- Closes the left side of a delivery robot's head, which holds its screens.
- It joins the edge of a hood folded from 2 mm aluminium sheet, whose outline it must follow.
- The hood's corners, as x rearward and z up from a point on its underside: (-75, 0), (103, 0), (41.1, 103) and (-39.5, 103), each rounded to 5 mm outside.
- Seen from the dining room, hood and cheek should look like one body, without a visible seam or screw.
- Guests and children touch it, so its outer edge needs a radius of at least 3 mm.
- People push the robot by its head with up to 200 N.
- 300 are made a year.

A rounded outer edge settles the thickness. The hood's own 2 mm sheet can't carry a 3 mm radius, so the cheek is a 5 mm plate with a 4 mm round along its whole outer edge. The last 1 mm stays square and meets the hood's edge flush, which gives the weld a clean line to be ground to.

The outline repeats the hood's four corners with the same 5 mm radius. The edge round, at 4 mm, is smaller than that, so it runs round the corners without a break.

It is milled from aluminium 6061 plate. At a few hundred a year a casting die wouldn't pay, and the same cutter program makes outline and round. Aluminium lets it be welded to the hood, so no screw shows. The solid plate also stiffens the open end of the folded sheet when somebody pushes there.

The part in CadQuery (millimetres):

```python
"""Left cheek. Flat, with its rounded outer face up."""

import math
import cadquery as cq

HEAD_H = 103
HEAD_FRONT = 160
HEAD_REAR = 338
FACE_LEAN, BACK_LEAN, HEAD_R = 19, 31, 5
CHEEK_T = 5
CHEEK_R = 4
HEAD_X = 235  # the outline's origin, on the same scale as HEAD_FRONT and HEAD_REAR


def tan(angle):
    return math.tan(math.radians(angle))


HEAD_CORNERS = [
    (HEAD_FRONT - HEAD_X, 0),
    (HEAD_REAR - HEAD_X, 0),
    (HEAD_REAR - HEAD_X - HEAD_H * tan(BACK_LEAN), HEAD_H),
    (HEAD_FRONT - HEAD_X + HEAD_H * tan(FACE_LEAN), HEAD_H),
]

cheek = (
    cq.Workplane("XY")
    .polyline(HEAD_CORNERS)
    .close()
    .extrude(CHEEK_T)
    .edges("|Z")
    .fillet(HEAD_R)
    .faces(">Z")
    .edges()
    .fillet(CHEEK_R)
)

result = cheek
```
